A long rotor drives the blade of a hand blender's foot at up to 15,000 rpm, with 1 N m at stall. Datum: the shaft's handle end.

- Coupler: bore 4.42 mm, pressed over the first 8 mm.
- Upper seal: lip near 10 mm, on a ground 5 mm surface; the shaft enters from behind it.
- Upper bush: 5 mm bore, from 15.85 to 21.85 mm, with a 0.5 mm washer on each face. DIN 6799 size 4 clips hold the shaft there with 0.1 to 0.4 mm of end play.
- Lower bush: bore 4.995 mm, centre at 175.25 mm.
- Lower seal: lip near 183 mm, also entered from behind.
- Blade: 1 mm thick, underside at 184.35 mm, with a 3.3 mm square hole whose corners lie on a 4.3 mm circle. It is never removed and must trap no food.
- Wet, salty food; 200,000 a year.

Cold-drawn 304 resists the food, yields only at 500 MPa and is still soft enough to rivet. Ground to 4.97 mm, it runs with 0.025 to 0.03 mm in the bushes. Over the 156.4 mm between them, the first whirl is about 23,600 rpm.

The blade sits on a 3.2 mm square against a shoulder. Riveting swells the square into the hole and forms a 4.6 mm round head, with no thread in the food. At stall the square sees 147 MPa in shear, about half of its shear yield.

Two grooves, 4 mm across and 0.75 mm wide, lie with their outer faces 8.65 mm apart. Less bush, washers and clips, that leaves 0.25 mm of end play.

The first 8 mm are 4.5 mm across, to be knurled for the coupler. A taper behind them opens the upper seal's lip. The lower seal's lip is moulded at 4.17 mm, and the shaft is 4.67 mm across at the blade's shoulder, so a pointed cap, as wide as that shoulder, must cover the square on its way in. A small taper of 0.15 mm a side then leads the lip from the cap onto the ground surface.

The model, in FreeCAD:

```python
"""Shaft. Riveted: the tenon swells to fill the blade's hole, and its end spreads over the blade."""

import FreeCAD as App
import Part
from FreeCAD import Vector

HEIGHT = 205
CHAMFER = 0.3
LEAD_L = 1
FLANGE_T = 1.5  # the upper bush's flange, which stops on the end of the foot's tube
BLADE_T = 1
BLADE_Z = HEIGHT - 10
TUBE_Z = 28
BUSH_BORE = 5
UPPER_BUSH_L = 6
WASHER_T = 0.5
END_PLAY = 0.25
UPPER_SEAL_H = 4
SEAL_STOP_T = 1
HEAD_D, HEAD_H = 4.6, 1
SHAFT_D, RUNNING_GAP = BUSH_BORE - 0.03, 0.7
TENON_D, TENON_FLATS, TENON_PLAY = 4.2, 3.2, 0.1  # square; riveting closes the play
KNURL_D, KNURL_L = 4.5, 8
LIP_LEAD = 0.15  # taper under the blade's shoulder, a side
CLIP_T = 0.7
GROOVE_D = 4
GROOVE_W = 0.75
INNER_CLIP_Z = TUBE_Z - FLANGE_T + UPPER_BUSH_L + WASHER_T
OUTER_CLIP_Z = TUBE_Z - FLANGE_T - END_PLAY - WASHER_T - CLIP_T
UPPER_SEAL_Z = OUTER_CLIP_Z - RUNNING_GAP - SEAL_STOP_T  # its back
SHAFT_Z = UPPER_SEAL_Z - UPPER_SEAL_H - RUNNING_GAP - KNURL_L
SHAFT_L = BLADE_Z - SHAFT_Z  # to the blade's shoulder
GROOVES_Z = (OUTER_CLIP_Z - SHAFT_Z, INNER_CLIP_Z + CLIP_T - GROOVE_W - SHAFT_Z)  # from the shaft's end; they set the end play


def make_tenon(tenon_l, play=0):
    flats = TENON_FLATS + play
    cylinder = Part.makeCylinder((TENON_D + play) / 2, tenon_l, Vector(0, 0, SHAFT_L))
    square = Part.makeBox(flats, flats, tenon_l, Vector(-flats / 2, -flats / 2, SHAFT_L))
    return cylinder.common(square)


def shaft_body(tenon_l, swell=0):
    """The step at z = 0 is knurled for the coupler; the flats of the tenon drive the blade. A taper at each end leads a seal's lip onto the ground surface."""
    r, knurl = SHAFT_D / 2, KNURL_D / 2
    points = [(0, 0), (knurl - CHAMFER, 0), (knurl, CHAMFER), (knurl, KNURL_L), (r, KNURL_L + LEAD_L),
              (r, SHAFT_L - LEAD_L / 2), (r - LIP_LEAD, SHAFT_L), (0, SHAFT_L), (0, 0)]
    profile = Part.Face(Part.makePolygon([Vector(x, 0, z) for x, z in points]))
    shaft = profile.revolve(Vector(0, 0, 0), Vector(0, 0, 1), 360)
    for z in GROOVES_Z:
        groove = Part.makeCylinder(SHAFT_D, GROOVE_W, Vector(0, 0, z)).cut(
            Part.makeCylinder(GROOVE_D / 2, GROOVE_W, Vector(0, 0, z))
        )
        shaft = shaft.cut(groove)
    return shaft.fuse(make_tenon(tenon_l, swell))


head = Part.makeCylinder(HEAD_D / 2, HEAD_H, Vector(0, 0, SHAFT_L + BLADE_T))
top_edges = [e for e in head.Edges if e.CenterOfMass.z > SHAFT_L + BLADE_T + 0.9 * HEAD_H]
head = head.makeFillet(0.9 * HEAD_H, top_edges)

result = shaft_body(BLADE_T, TENON_PLAY).fuse(head)
Part.show(result)
```
